- Lifts one corner of a 76 g quadcopter: about 33 g of thrust at 18,000 rpm for no more than 2.2 mN m, turning anticlockwise seen from above.
- Datum: the motor's upper face, z 0, on the shaft axis; mm.
- Shaft: plain, 1.0 across, 6 long. The propeller goes on by hand pressure, must not slip, and must always sit at the same height.
- Below it: a 2.5 boss to z 0.6, the pod's face round it at z 1.1 from radius 1.35 to 5.2, pod ribs to z 1.4 at radius 3.0 to 4.7, and guard spokes to z 1.3.
- Around it: a guard rim with its inner face at radius 37.3, z 1.1 to 3.7.
- Above it: free to z 20.
- It will strike curtains, furniture and fingers, so it must bend before it breaks.
- 200,000 a year.

Blades that hit things at 64 m/s (0.034 m x 1,885 rad/s) need toughness before stiffness, so the propeller is injection moulded in PA6, parted along the blade edges.

The two blades span 68 mm, which leaves more than 3 mm to the rim. Their pitch falls from 30° near the hub to 11° at the tip, since the tip moves faster through the same air. The chord is widest, 7.8 mm, at half radius, and thickness falls from 1.15 mm at radius 8 to 0.7 mm at the tip, where mass costs most.

The bore has three flats at 0.9 mm across. Each bites the 1.0 mm shaft by 0.05 mm over about 4 mm of length, which grips without a screw. The shaft's end stops on a 0.6 mm neck, and that sets the height: the hub's underside stays at z 1.6, 1.0 mm above the motor's boss and 0.5 mm above the pod's face round it.

The part in CadQuery (millimetres):

```python
"""Propeller CCW. The motor's upper face, z 0 in the brief, lies at z 10.3 (MOTOR_Z) here."""

from math import cos, radians, tan
import cadquery as cq

PLATE = 1.1
TUBE_Z = 11.4
SHAFT_D = 1
SHAFT_L = 6
MOTOR_Z = TUBE_Z - PLATE
PROP_R, HUB_D, HUB_TIP_D = 34, 5.6, 2.2
BORE_FLATS, NECK_D, NECK_L = 0.9, 0.6, 0.8  # three flats bite the shaft, and its end stops on the neck
HUB_Z, BLADE_Z, HUB_SHOULDER, HUB_TOP, BLADE_EDGE, CAMBER = 11.9, 15.8, 17.5, 21.2, 0.45, 0.05
BLADE = ((1.6, 3.6, 28, 1.5), (4.5, 5.4, 30, 1.3), (8, 6.7, 30, 1.15), (12, 7.4, 26, 1.05), (17, 7.8, 20, 0.95), (22, 7.5, 16, 0.85), (27, 6.6, 14, 0.8), (31, 5.4, 12, 0.75), (34.3, 4.0, 11, 0.7))


def slope(angle):
    return tan(radians(angle))


def lead_in(d, tip, root):
    """A cone along z, d across at the tip and widening by 35 degrees toward the root."""
    length = abs(root - tip)
    return cq.Solid.makeCone(d / 2, d / 2 + length * slope(35), length, cq.Vector(0, 0, tip), cq.Vector(0, 0, root - tip))


def camber_line(row, s):
    """A point of a blade section's middle line, from the trailing (-1) to the leading edge (1)."""
    r, chord, pitch, _ = row
    y = s * chord / 2
    return cq.Vector(r, y, BLADE_Z + y * slope(pitch) + CAMBER * chord * (0.5 - s * s))


def blade_section(row):
    spots = (-1, -0.75, -0.4, 0, 0.4, 0.7, 0.9, 1)
    half = [(BLADE_EDGE + (row[3] - BLADE_EDGE) * (1 - s * s) ** 0.7 * (1 + 0.3 * s)) / 2 / cos(radians(row[2])) for s in spots]
    back, face = ([camber_line(row, s) + cq.Vector(0, 0, side * h) for s, h in zip(spots, half)] for side in (1, -1))
    return cq.Wire.assembleEdges([
        cq.Edge.makeSpline(back, parameters=spots),
        cq.Edge.makeLine(back[-1], face[-1]),
        cq.Edge.makeSpline(face, parameters=spots),
        cq.Edge.makeLine(face[0], back[0]),
    ])


hub_plane = cq.Workplane("XY", origin=(0, 0, HUB_Z))

tip_outline = hub_plane.rect(2 * PROP_R, 4.9).extrude(HUB_TOP - HUB_Z).edges("|Z").fillet(1.1)
tip_trim = hub_plane.center(PROP_R + 1, 0).rect(4, 8).extrude(HUB_TOP - HUB_Z).cut(tip_outline)
blade = cq.Workplane(obj=cq.Solid.makeLoft([blade_section(row) for row in BLADE])).cut(tip_trim)

hub = (
    cq.Workplane("YZ")
    .polyline([
        (HUB_TIP_D / 2, HUB_TOP),
        (0, HUB_TOP),
        (0, HUB_Z),
        (HUB_D / 2 - 0.9, HUB_Z),
        (HUB_D / 2 - 0.05, HUB_Z + 1.4),
        (HUB_D / 2, BLADE_Z),
        (HUB_D / 2 - 0.05, HUB_SHOULDER),
    ])
    .radiusArc((HUB_TIP_D / 2, HUB_TOP), -6)
    .close()
    .revolve(360, (0, 0), (0, 1))
)

bore_depth = MOTOR_Z + SHAFT_L - HUB_Z
shaft_bore = (
    hub_plane.circle(SHAFT_D / 2 + 0.02).extrude(bore_depth)
    .intersect(hub_plane.polygon(3, 2 * BORE_FLATS).extrude(bore_depth))
)
top_plane = cq.Workplane("XY", origin=(0, 0, HUB_TOP))
neck = top_plane.circle(NECK_D / 2).extrude(MOTOR_Z + SHAFT_L - HUB_TOP)
top_bore = top_plane.circle((SHAFT_D + 0.1) / 2).extrude(MOTOR_Z + SHAFT_L + NECK_L - HUB_TOP)

result = (
    hub.union(blade)
    .union(blade.rotate((0, 0, 0), (0, 0, 1), 180))
    .cut(shaft_bore)
    .cut(lead_in(BORE_FLATS - 0.05, HUB_Z + 0.4, HUB_Z))
    .cut(neck)
    .cut(top_bore)
    .cut(lead_in(SHAFT_D + 0.1 - 0.02, HUB_TOP - 0.15, HUB_TOP))
)
```
